Links between elbow and wrist, and between shoulder and elbow, keep a robot's gripper level. One design must serve two places on each arm, which makes 400 a year, without moulds.

- Two M4 pins 140 mm apart, each with an F624 bearing (13 × 5 mm, flange 15 × 1 mm). Both pins' nuts are on the outer side. On the inner side a raised ring at each pin reaches 1 mm into the link to support the inner ring.
- The end of the elbow screw stands in the link's plane. Measured from the link's elbow pin, it comes closest at 24 mm along and 10.6 mm to one side in the front place (head 12 mm across), and at 30 mm along and 10 mm to the same side in the rear place (nut 11.5 mm over its corners).
- Load: about 5 N, push or pull.
- All links of an arm must be as long between their pins as its upper arm and forearm, or the gripper tilts.

A straight bar 9.5 mm wide would have its edge 5.9 mm from the elbow screw's centre in the front place and 5.3 mm in the rear one. The head needs 6 mm and the nut 5.8, so it would strike in both. The link therefore bows away from the screw: its middle line steps out by 11.5 mm, 26.5 mm from the elbow pin, and returns straight to the other end. That leaves more than 8 mm in both places.

With 5 N the bow adds only 5 × 11.5 = 58 N mm of bending, which a 9.5 × 6 mm bar in PLA takes easily.

Both bearings go in from the outer face, with their flanges sunk flush. The 6 mm thickness leaves the 5 mm bearing's inner ring 1 mm back on the inner side, where the raised rings reach it. The inner face is flat and lies on the print bed; the outer edges are chamfered.

Equal length matters more than exact length, so the links of one arm are printed together and reamed in the same jig as its upper arm and forearm.

CAD program (CadQuery, mm):

```python
"""Levelling link."""

import math
import cadquery as cq

ARM = 140  # upper arm, forearm and all five slim links
SEAT_D, RECESS_D, RECESS = 12.95, 15.2, 1  # reamed seat, 0.05 tight
LINK_W, LINK_T, LINK_CHAMFER, EYE = 9.5, 6, 2.8, 20
KINK = (26.5, 11.5)
SIDES = (-1, 1)  # right, left


def polar(r, angle):
    return r * math.cos(math.radians(angle)), r * math.sin(math.radians(angle))


def seat(depth, recess=RECESS):
    """Seat of a flanged bearing, its flange sunk."""
    r = SEAT_D / 2
    ledge = r + 0.3
    return (
        cq.Workplane("XZ")
        .polyline([(0, 0), (RECESS_D / 2, 0), (RECESS_D / 2, -recess), (ledge, -recess), (r, r - ledge - recess), (r, -depth), (0, -depth)])
        .close()
        .revolve(360, (0, 0, 0), (0, 1, 0))
        .rotate((0, 0, 0), (1, 0, 0), -90)
    )


def slim_link(path):
    """A bar along path, flat on y = 0 and chamfered on the other side, with an octagonal eye at each end."""
    slopes = [math.degrees(math.atan2(b[1] - a[1], b[0] - a[0])) for a, b in zip(path, path[1:])]
    mitres = [polar(LINK_W / 2 / math.cos(math.radians(a - b) / 2), 90 + (a + b) / 2) for a, b in zip(slopes[:1] + slopes, slopes + slopes[-1:])]
    lower, upper = [[(x + s * u, z + s * v) for (x, z), (u, v) in zip(path, mitres)] for s in SIDES]
    link = (
        cq.Workplane("XZ")
        .polyline(lower + upper[::-1])
        .close()
        .extrude(-LINK_T)
        .faces(">Y")
        .edges()
        .filter(lambda e: e.Length() > LINK_W + 1)
        .chamfer(LINK_CHAMFER)
    )
    for (x, z), slope in ((path[0], slopes[0]), (path[-1], slopes[-1])):
        corners = [polar(EYE / 2 / math.cos(math.pi / 8), slope + 22.5 + 45 * i) for i in range(8)]
        eye = cq.Workplane("XZ", origin=(x, 0, z)).polyline(corners).close().extrude(-LINK_T)
        link = link.union(eye)
    return link


def make_levelling_link():
    """Front left and rear right."""
    link = slim_link([(0, 0), KINK, (ARM, 0)])
    for x in (0, ARM):
        link = link.cut(seat(LINK_T).translate((x, LINK_T, 0)))
    return link


result = make_levelling_link()
```
